- Job: fixed round a patient's forearm, it lets a therapy drive be turned to any side and locked there.
- Datum: the ring's axis and its front face, toward the hand. Angles start at the drive, as locked in the first of its two planes, and run toward the palm.
- The drive's saddle forms a slot 21.16 mm long, with its roof at radius 57.58 mm. Inner lips at radius 50.92 mm reach 3.9 mm in from each face.
- A 5 mm ball is pressed rearward against the front face at radius 54 mm. It must lock in two planes 90° apart and in some between.
- A forearm shell hangs inside on four 8 mm spacers at 72, 144, 216 and 288°, 10.5 mm behind the front face, each with a countersunk M4 screw from outside.
- A film 16.4 mm wide and 0.5 mm thick covers the screw heads and must clear the saddle.
- Load: 1.8 N m about the axis and 11 N m of tilt.
- Wiped with disinfectant. 400 a year.

The saddle's slot settles the section: 102 mm bore, 115 mm outside and 21 mm wide, which leaves 0.08 mm of play at each face. I turn it from thick 6061 tube and anodise it, since it slides and is wiped.

The lock needs positions at right angles, so the number of dimples must be a multiple of four. I use 20, spaced 18°; 45° is not among them. Each is a 90° cone, 4.4 mm across. A 5 mm ball touches such a cone on a 3.5 mm circle, so it bears on the flank and not on the rim. Holding 1.8 N m at 54 mm takes 33 N there.

Round the outside runs a seat 16.6 mm wide and 0.6 mm deep. The four countersinks put the screw heads 0.2 mm below its floor, so the film lies flat over them and stays 0.1 mm below the ring's rims.

The model, in CadQuery:

```python
"""Index ring."""

import cadquery as cq

RING_W = 21
RING_OD = 115
RING_ID = 102
RING_EDGE = 0.5
BAND_W = 16.6
BAND_SEAT = 0.6
RING_SCREW_R = RING_OD / 2 - BAND_SEAT - 0.2
DIMPLES, DIMPLE_R, DIMPLE_D = 20, 54, 4.4
STANDOFF_ANGLES = (72, 144, 216, 288)
CLEARANCE = {2: 2.4, 2.5: 2.9, 3: 3.4, 4: 4.5}


def head_r(d):
    """Of an ISO 10642 screw."""
    return 1.12 * d


def countersunk(body, place, d, depth, sunk=0.0):
    return body.copyWorkplane(cq.Workplane(cq.Plane(place))).cskHole(
        CLEARANCE[d], 2 * (head_r(d) + sunk), 90, depth
    )


def round_arm(angle, r, x):
    """A place on the outside of something round the forearm, z outward; the angle runs from the drive, at -Z, toward the palm, at -Y."""
    return cq.Location((0, 0, 0), (1, 0, 0), 180 - angle) * cq.Location((x, 0, r))


def ring_outline():
    """The outside of the ring's section, as (x, radius)."""
    r, e, rim = RING_OD / 2, RING_EDGE, (RING_W - BAND_W) / 2
    return [
        (0, r - e),
        (e, r),
        (rim, r),
        (rim, r - BAND_SEAT),
        (RING_W - rim, r - BAND_SEAT),
        (RING_W - rim, r),
        (RING_W - e, r),
        (RING_W, r - e),
    ]


r, e = RING_ID / 2, RING_EDGE
ring = (
    cq.Workplane("XY")
    .polyline([*ring_outline(), (RING_W, r + e), (RING_W - e, r), (e, r), (0, r + e)])
    .close()
    .revolve(360, (0, 0, 0), (1, 0, 0))
)

dimple = cq.Solid.makeCone(DIMPLE_D / 2, 0, DIMPLE_D / 2)
ring = ring.cut(
    cq.Workplane("YZ")
    .polarArray(DIMPLE_R, 90, 360, DIMPLES)
    .eachpoint(lambda loc: dimple.moved(loc), True)
)

for a in STANDOFF_ANGLES:
    ring = countersunk(ring, round_arm(a, RING_SCREW_R + 0.3, RING_W / 2), 4, 8, 0.3)

result = ring
```
